A toothed belt drives the tail rotor of a model helicopter through this pulley.

- Belt: 3 mm pitch, round teeth, 6 mm wide. The pulley at the other end has 54 teeth, and the tail must turn 4.5 times as fast.
- Shaft: 5 mm, with a 2 mm cross hole 7.2 mm to the left of the belt's centre plane, for a spring pin 10 mm long.
- Ball bearings stand on both sides, 10.2 mm from the centre plane. Their inner rings reach 6.6 mm in diameter; the outer rings start at 7 mm.
- A separate loose flange closes the right side, from 4 mm out.
- The housing leaves a 25 mm bore for pulley and belt.
- 0.3 N m at 7,200 rpm, without lubricant.
- Quantity: 1,000 a year.

A ratio of 4.5 from 54 teeth gives 12 teeth, about 10.7 mm across. I mould them in acetal, which runs dry against the belt and weighs little.

With the right flange loose, the grooves are open at that end, so the mould draws straight off them with 0.7° of draft. The left flange is moulded on, 14 mm across, just above the belt's back. The toothed part is 8 mm wide for the 6 mm belt.

Left of it is a 10 mm hub, which takes the pin over its full length. At 0.3 N m the pin presses on the hub with about 40 N a side, or 8 MPa. The hub ends in a short nose, about 6.7 mm across, which meets only the bearing's inner ring and leaves 0.15 mm of float.

The bore is reamed to 5.02 mm and the pin hole drilled after moulding, so that the teeth run true to the shaft.

The model, in CadQuery:

```python
"""Tail pulley."""

import math
import cadquery as cq

DRAFT = 0.7  # degrees, on moulded walls
TAIL_BEARING = (5, 10, 4, 11.6, 0.8)  # MF105
BELT_PITCH = 3
TAIL_TEETH = 12
TAIL_R = round(TAIL_TEETH * BELT_PITCH / math.tau - 0.38, 2)
GROOVE_D, GROOVE_DEPTH, PULLEY_W = 2, 1.2, 8
TAIL_SHAFT_D = 5
TAIL_PIN_Y = -7.2
CASE_SEAT = 11
CASE_FLOAT = 0.15


def drafted(length):
    """What a moulded diameter changes by over this length."""
    return 2 * abs(length) * math.tan(math.radians(DRAFT))


def belt_grooves(teeth, radius, z, draft=0):
    """Round-bottomed grooves of a 3M pulley"""
    return (
        cq.Workplane("XY", origin=(0, 0, z))
        .polarArray(radius - GROOVE_DEPTH + GROOVE_D / 2 + 1, 0, 360, teeth)
        .slot2D(2 + GROOVE_D, GROOVE_D)
        .extrude(PULLEY_W, taper=-draft)
    )


TAIL_PULLEY_HALF, TAIL_NOSE_D = CASE_SEAT - TAIL_BEARING[4] - CASE_FLOAT, 6.8

half = PULLEY_W / 2
flange_z = -half - 1
seat_z = 0.5 - TAIL_PULLEY_HALF
bore_d = TAIL_SHAFT_D + 0.02
belt_d = 2 * TAIL_R + drafted(half / 2)

# Diameters and heights, from the nose up to the belt end
profile = [
    (bore_d, -TAIL_PULLEY_HALF),
    (TAIL_NOSE_D - drafted(TAIL_PULLEY_HALF - half), -TAIL_PULLEY_HALF),
    (TAIL_NOSE_D - drafted(seat_z + half), seat_z),
    (10.05 - drafted(seat_z - flange_z), seat_z),
    (10.05, flange_z),
    (14, flange_z),
    (14, -half),
    (belt_d, -half),
    (belt_d - drafted(PULLEY_W), half),
    (bore_d, half),
]

pin_hole = cq.Workplane("YZ").center(0, TAIL_PIN_Y).circle(2 / 2).extrude(5.3, both=True)

result = (
    cq.Workplane("XZ")
    .polyline([(d / 2, z) for d, z in profile])
    .close()
    .revolve(360, (0, 0, 0), (0, 1, 0))
    .cut(belt_grooves(TAIL_TEETH, TAIL_R, -half, DRAFT))
    .cut(pin_hole)
)
```
